- Keeps two ball bearings from leaving their housing at a robot's wheel.
- The housing ends in a flat face 44 mm across. The bearing's outer ring, 28 mm across, ends 0.1 mm below that face.
- A spacer 18 mm across turns in the middle and must stay free.
- Four M4 screws, 30 mm long, with button heads 7.6 mm across and 2.2 mm high, on a 35 mm circle, run through this part and 22.6 mm of housing into the gearmotor's threads, which are 8 mm deep.
- The wheel's bosses turn 3.4 mm in front of the housing's face: one round the hub, 23 mm across, and four for the rim bolts, which start 21.8 mm from the axis. Between them the wheel stands back 3 mm more.
- Outward push on the bearings: 50 N when the robot turns hard.
- 800 a year.

50 N on a ring is little, so a flat washer will do: 5052 sheet, 2 mm thick, laser-cut and tumbled. Nothing needs turning.

Thickness is squeezed from two sides. At 2 mm the wheel's bosses pass 1.4 mm in front of it, and the screws still reach 30 - 22.6 - 2 = 5.4 mm into the motor, more than their own diameter. Their heads, 2.2 mm high, stand 0.8 mm past the faces of the bosses, but run between hub and bolt bosses: they reach 17.5 + 3.8 = 21.3 mm from the axis, which leaves 0.5 mm to the bolt bosses, and 3.4 + 3 - 2 - 2.2 = 2.2 mm to the wheel in front. A wider head could strike.

The 24 mm bore covers the outer 2 mm of the bearing's outer ring all round and leaves 3 mm to the turning spacer. The outside matches the housing's 44 mm.

It shares the four motor screws, through 4.5 mm holes, so it adds no fasteners. It rests on the housing and not on the bearing; the 0.1 mm gap means that tightening the screws can't load the balls.

The model, in CadQuery:

```python
"""Bearing retainer."""

import cadquery as cq

MOTOR_PCD = 35
CARRIER_D = 44
RETAINER_BORE = 24
THICK = 2
CLEAR = {2.5: 2.9, 3: 3.4, 4: 4.5, 5: 5.5, 6: 6.6}

retainer = (
    cq.Workplane("XY")
    .circle(CARRIER_D / 2)
    .circle(RETAINER_BORE / 2)
    .polarArray(MOTOR_PCD / 2, 45, 360, 4)
    .circle(CLEAR[4] / 2)
    .extrude(THICK)
)

result = retainer
```
